Cargo floor of a small outdoor carrier.

- Lies on a welded steel frame, 910 x 1200 mm outside. Two side tubes run along the long edges, and six cross tubes stand at 234 mm pitch, the outer ones flush with the ends. All are 30 mm wide.
- Hinged side panels shut down onto the outer 30 mm all round.
- Carries 400 kg, spread over 1.0 x 0.75 m or more.
- The frame is coated after the floor is fixed; no fixings may stand up into the cargo space.
- Hands and straps rub its edges.
- The vehicle is over its mass target, so keep it light.
- 60 a year.

The frame already gives a support every 234 mm, so the floor only has to bridge 204 mm gaps. A flat 1.5 mm sheet does this at about 13 kg.

The load is 5.2 kPa on the smallest footprint. A strip held at both tubes sees 0.0052 x 204² / (2 x 1.5²) = 48 MPa and sags about 0.4 mm. A narrow foot set between two tubes can still dent it, so heavy items should stand across the tubes.

DC01 welds to the frame, and stitches from below leave the top clear. The laser cuts the blank to the full 910 x 1200 mm, so the shut panels bear on sheet backed by tube. Corners have a 2 mm radius. The blank is too large to tumble, so its edges are broken by brush, 0.3 mm, before welding and powder coating.

CAD program (build123d, mm):

```python
"""Deck."""

from build123d import *

EDGE_BREAK = 0.3  # brushed onto the cut edges of sheets that are too large to tumble
BED_W, BED_L, DECK_T = 910, 1200, 1.5


def cut_edges(sheet, thickness):
    """Both rims of a sheet's outline and of its windows; its round holes are left out."""
    skins = [face for face in sheet.faces() if 2 * face.area > thickness * sum(edge.length for edge in face.edges())]
    rims = [edge for face in skins for edge in face.edges() if not edge.is_closed]
    return [edge for edge in rims if rims.count(edge) == 1]


edge_break = EDGE_BREAK

with BuildPart() as part:
    with BuildSketch():
        RectangleRounded(BED_W, BED_L, 2)
    extrude(amount=DECK_T)
    if edge_break:
        chamfer(cut_edges(part, DECK_T), edge_break)

result = part.part
```
